Endless track for one side of a 340 g toy car that runs at about 1 m/s and spins on the spot, on floors, carpet and dry paving.

Sizes in mm; the datum is the line between the two wheel centres and the middle of the track's width.

- Wheels: centres 102 apart, rims of radius 24.75. Between the flanges, 23 apart, is a drum of radius 21.
- One wheel drives. It has 24 cogs on the drum, up to radius 24.3, each 3.1 thick at the foot and 2.2 at the tip.
- The wheels' centres are fixed; nothing adjusts their distance.
- A frame between the wheels reaches 20.5 above and 20.6 below the centre line.
- The car's body ends 17.5 inward of the middle.
- Pull: up to 2.7 N.
- It must go on by hand with the wheels in place, and stay on in a spin.
- 300,000 a year.

Grip, and fitting over fixed wheels, both ask for an elastic ring, so I mould it in soft TPE. The band is 30 mm wide and 1.8 mm thick. At 2.7 N it carries only 0.05 MPa, but with a soft TPE's modulus of 3 to 5 MPa this stretches it by 1 to 1.7 %.

Inside are 55 lugs at a pitch of 6.66 mm. The 24 cogs have 6.72 mm at the band's middle, so the track can stretch by 0.8 % before its pitch is the longer. At full pull it passes that, and its pitch grows to 6.77 mm at most. Over the 12 lugs on the wheel the difference adds up to less than 1 mm, and they have 1.7 mm of play between the cogs, so they still mesh. The lugs are 3.5 mm deep and stay 0.25 mm off the drum, so the band rests on the rims. They are 21 mm long, with 1 mm to each flange, and this guides the track in a spin. Sloped ends help them back in.

With no adjuster, the length must be right as moulded. The upper run is arched by 6.6 mm, which makes the loop about 1 mm longer than a tight one.

Outside, 28 ribs stand 2.7 mm high. They are crowned, falling to 0.9 mm at the ends, so that the edges drag less in turning.

The part in FreeCAD (millimetres):

```python
"""Track."""

from math import asin, atan2, cos, degrees, pi, sin, tan

import FreeCAD as App
import Part
from FreeCAD import Vector

AXLE_X = 51
TRACK_WIDTH = 30
BAND = 1.8
TREAD, TREAD_END, TREAD_TOP, TREAD_LENGTH, TREADS = 2.7, 0.9, 1.8, 28.4, 28
LUG, LUG_ROOT, LUG_TIP, LUG_LENGTH, LUG_RAMP, LUGS = 3.5, 2.4, 0.9, 21, 2, 55  # pitch 6.66, and 6.72 on the cogs: the band may stretch by 0.8 % before it is the longer
ARCH = 6.6  # rise of the upper run over the wheels
WHEEL_R = 24.75  # the band lies tight on the rims, without its slack


def track_path(out):
    """The track's line, out from its inner face, from the middle of the lower run forward."""
    centres = (AXLE_X ** 2 + ARCH ** 2) / (2 * ARCH)  # from the arch's centre to an axle
    radius = WHEEL_R + out
    lean = asin(AXLE_X / centres)
    top = Vector(AXLE_X + radius * sin(lean), radius * cos(lean), 0)
    back = Vector(-top.x, top.y, 0)
    middle = Vector(0, -radius, 0)
    front_low = Vector(AXLE_X, -radius, 0)
    back_low = Vector(-AXLE_X, -radius, 0)
    return [
        Part.LineSegment(middle, front_low).toShape(),
        Part.Arc(front_low, Vector(AXLE_X + radius, 0, 0), top).toShape(),
        Part.Arc(top, Vector(0, radius + ARCH, 0), back).toShape(),
        Part.Arc(back, Vector(-AXLE_X - radius, 0, 0), back_low).toShape(),
        Part.LineSegment(back_low, middle).toShape(),
    ]


def track_stations(count, first):
    """Evenly spaced places on the middle of the band, from the length first along it: x along it, y toward the wheels."""
    path = track_path(BAND / 2)
    length = sum(edge.Length for edge in path)
    stations = []
    for k in range(count):
        along = (first + k * length / count) % length
        for edge in path:
            if along <= edge.Length:
                break
            along -= edge.Length
        u = edge.getParameterByLength(along)
        t = edge.tangentAt(u)
        stations.append(App.Placement(edge.valueAt(u), App.Rotation(Vector(0, 0, 1), degrees(atan2(t.y, t.x)))))
    return stations


def rectangle(width, length, y):
    """A wire across the track at height y, centred on the y axis."""
    x, z = width / 2, length / 2
    return Part.makePolygon([Vector(-x, y, -z), Vector(x, y, -z), Vector(x, y, z), Vector(-x, y, z), Vector(-x, y, -z)])


crown = (TREAD_LENGTH / 2) ** 2 / (2 * (TREAD - TREAD_END))  # radius along a tread
top = -BAND / 2 - TREAD

# tread section, with its two outer corners rounded
corner_r = 0.6
turn = atan2(4, TREAD_TOP / 2)
flat = TREAD_TOP / 2 - corner_r * tan(turn / 2)
a = Vector(flat, top, 0)
b = Vector(flat + corner_r * sin(turn / 2), top + corner_r * (1 - cos(turn / 2)), 0)
c = Vector(flat + corner_r * sin(turn), top + corner_r * (1 - cos(turn)), 0)
d = Vector(TREAD_TOP, top + 4, 0)
a2, b2, c2, d2 = [Vector(-p.x, p.y, 0) for p in (a, b, c, d)]
section = Part.Face(Part.Wire([
    Part.LineSegment(a2, a).toShape(),
    Part.Arc(a, b, c).toShape(),
    Part.LineSegment(c, d).toShape(),
    Part.LineSegment(d, d2).toShape(),
    Part.LineSegment(d2, c2).toShape(),
    Part.Arc(c2, b2, a2).toShape(),
]))
centre = Vector(0, top + crown, 0)
tread = section.revolve(centre, Vector(1, 0, 0), 40)
tread.rotate(centre, Vector(1, 0, 0), 20)
# the section sweeps toward -z, so the turn back centres it on z = 0
if abs(tread.CenterOfMass.z) > 1:
    tread.rotate(centre, Vector(1, 0, 0), -40)
tread = tread.common(Part.makeBox(6, 6, TREAD_LENGTH, Vector(-3, -6, -TREAD_LENGTH / 2))).Solids[0]

lug = Part.makeLoft([
    rectangle(LUG_ROOT + 0.2, LUG_LENGTH + 0.5, BAND / 2 - 0.4),
    rectangle(LUG_TIP, LUG_LENGTH - 2 * LUG_RAMP, BAND / 2 + LUG),
], True, True)

outer, inner = [Part.Face(Part.Wire(track_path(out))).extrude(Vector(0, 0, TRACK_WIDTH)) for out in (BAND, 0)]
band = outer.cut(inner).removeSplitter()
band.translate(Vector(0, 0, -TRACK_WIDTH / 2))
band = band.Solids[0]
band = band.makeFillet(0.5, [e for e in band.Edges if abs(abs(e.CenterOfMass.z) - TRACK_WIDTH / 2) < 1e-3])

treads = [tread.transformed(place.toMatrix()) for place in track_stations(TREADS, 0)]
rearmost = -AXLE_X - pi / 2 * (WHEEL_R + BAND / 2)
lugs = [lug.transformed(place.toMatrix()) for place in track_stations(LUGS, rearmost)]

result = band.multiFuse(treads + lugs).removeSplitter()
Part.show(result)
```
